- Ring at the front of a small drone's camera. It holds the window over the lens and guards it when the nose touches something.
- Datum: front face of the camera's neck, on the lens axis. The neck is 16.4 mm across.
- The lens barrel, 7 mm across, stands 0.4 mm out of that face; the view starts there and needs 60° clear to each side of the axis.
- Window: a disc 7.8 mm across and 1.0 mm thick, put in from the front. It must not touch the barrel.
- The camera tilts in a bay 19.6 mm wide.
- 100,000 a year; no screws, as there is no room behind the neck's face.

With no room for screws, the ring is bonded by its flat back, which gives a broad annulus on the neck. At 17.6 mm across it overlaps the neck by 0.6 mm all round, hides the joint and still clears the bay.

The window lies on a step 1.25 mm up, so 0.85 mm stays free in front of the barrel. Its pocket is 7.9 mm across. The outer rim stands 3 mm high and the window's face at 2.25 mm, so on a flat surface the rim touches first and the window stays 0.75 mm clear.

From the window the face slopes outward. The tightest edge is the pocket's: 3.95 mm out and 1.85 mm ahead of the barrel, which is 65° from the axis. Black ABS keeps stray reflections down. Every face can be drawn along the axis, so a plain two-part mould makes it, gated at the rim.

The part in FreeCAD (millimetres):

```python
"""Bezel."""

import FreeCAD as App
import Part
from FreeCAD import Vector

NECK_END = 10
BEZEL_D = 17.6
LENS_FACE = 13
LENS_RING_D, WINDOW_D, WINDOW_T, WINDOW_SEAT = 11.4, 7.8, 1.0, 1.25
BARREL_D = 7


def make_bezel():
    r, ring, w, h = BEZEL_D / 2, LENS_RING_D / 2, WINDOW_D / 2 + 0.05, LENS_FACE - NECK_END
    points = [(BARREL_D / 2 + 0.1, 0), (r, 0), (r - 0.05, h - 0.3), (r - 0.3, h), (r - 0.75, h), (r - 0.85, h - 0.5), (ring + 0.7, h - 0.5), (ring + 0.4, h - 0.1), (ring - 0.1, h - 0.1),
              (ring - 0.3, h - 0.4), (w + 0.02, WINDOW_SEAT + WINDOW_T), (w, WINDOW_SEAT), (BARREL_D / 2 + 0.08, WINDOW_SEAT)]
    profile = Part.makePolygon([Vector(x, 0, z) for x, z in points + points[:1]])
    return Part.Face(profile).revolve(Vector(0, 0, 0), Vector(0, 0, 1), 360)


result = make_bezel()
Part.show(result)
```
